- Task: grip one end of a vacuum capacitor, carry its weight and lead 100 A RMS at 2 MHz into a bracket. It must come off with a screwdriver and be used again.
- Datum: the mounting face against the bracket, z = 0; z runs toward the capacitor's middle.
- Capacitor end: a silvered copper ferrule 50.8 mm across, straight from z = 3.3 to 31.4. Its dome passes out through the mounting face by 9 mm.
- The ferrule is soft: at most about 3,500 N of total squeeze.
- A plastic sleeve covers the ferrule beyond z = 29.4 and must not be pinched.
- Bracket: a flat plate 88 mm wide with a 55 mm window and six 6.8 mm holes on a 70.1 mm circle.
- Weight on each clamp: 10 N.
- Dry indoor air. 2,000 a year.

A collar, a flange and two ears in one piece would waste much bar if machined. At 2,000 a year investment casting suits it, in brass for conduction and threads. The flange and bore are then machined and the part silvered.

The collar is 29 mm long with a 2 mm wall, and stops short of the sleeve. Its 51.0 mm bore slides on freely. Gripping closes the slit by π × 0.2 = 0.63 mm, and the slit is 2.5 mm wide. The flange would hold the collar open, so a 0.8 mm cross cut frees the upper half.

The ears are 5 mm thick, one diameter of thread for a No. 10 screw. At 0.5 N·m it pulls about 0.5 / (0.2 × 0.00483) = 520 N, or 2π × 520 = 3,300 N round the ferrule. More torque would mark the copper. The brass may set slightly at the ends of the cross cut.

The model, in CadQuery:

```python
"""Clamp.

Here z = 0 is the collar's free end and z runs outward to the mounting face at z = 29,
so a place z in the brief is 29 - z here. x points up, through the slit.
"""

import cadquery as cq

CAP_R = 25.4
BRACKET_X, COLLAR_X = 102, 73
CLAMP_L, CLAMP_BORE, COLLAR_D = BRACKET_X - COLLAR_X, 2 * CAP_R + 0.2, 55
FLANGE_D, FLANGE_T, FLANGE_BLEND, MOUTH_BLEND = 82.6, 1.5, 1.5, 4
BOLT_CIRCLE, BOLTS, BOLT_HOLE = 70.1, 6, 6.8
EAR_L, EAR_TOP, EAR_T, EAR_CHAMFER, EAR_BLEND = 19, 40, 5, 9, 1
SLIT_W = 2.5
LUG_W = SLIT_W + 2 * EAR_T
RELIEF_W, RELIEF_Z = 0.8, 25.5  # cross cut in the flange's corner that frees the upper half of the collar
PINCH_R, PINCH_Z, PINCH_HOLE = 34, 12.5, 5.1
SCREW_D = 4.83

casting = (
    cq.Workplane("XY")
    .circle(COLLAR_D / 2)
    .extrude(CLAMP_L - FLANGE_T)
    .faces(">Z")
    .workplane()
    .circle(FLANGE_D / 2)
    .extrude(FLANGE_T)
    .faces("|Z")
    .faces("<Z[1]")
    .edges(cq.selectors.RadiusNthSelector(0))
    .fillet(FLANGE_BLEND)
)

lug = (
    cq.Sketch()
    .circle(COLLAR_D / 2)
    .push([(EAR_TOP / 2, 0)])
    .rect(EAR_TOP, LUG_W)
    .reset()
    .clean()
    .vertices("<X")
    .fillet(EAR_BLEND)
    .reset()
)
ear = cq.Workplane("XY").placeSketch(lug).extrude(EAR_L).edges("|Y and <Z").chamfer(EAR_CHAMFER)

clamp = (
    casting.union(ear)
    .faces(">Z")
    .workplane()
    .hole(CLAMP_BORE)
    .faces(">Z")
    .edges(cq.selectors.RadiusNthSelector(0))
    .fillet(MOUTH_BLEND)
)
clamp = (
    clamp.faces(">Z")
    .workplane(origin=(0, 0, CLAMP_L))
    .polarArray(BOLT_CIRCLE / 2, 90, 360, BOLTS)
    .circle(BOLT_HOLE / 2)
    .cutBlind(-FLANGE_T)
)

relief = cq.Workplane("XY", origin=(0, 0, RELIEF_Z)).box(EAR_TOP, FLANGE_D, RELIEF_W, centered=(False, True, False))
slit = cq.Workplane("XY").box(EAR_TOP, SLIT_W, RELIEF_Z, centered=(False, True, False))
clamp = clamp.cut(relief).cut(slit)

for hole, way in ((SCREW_D, 1), (PINCH_HOLE, -1)):  # one ear is tapped, the other clears the screw
    clamp = clamp.cut(cq.Workplane("XZ").center(PINCH_R, PINCH_Z).circle(hole / 2).extrude(way * LUG_W))

result = clamp
```
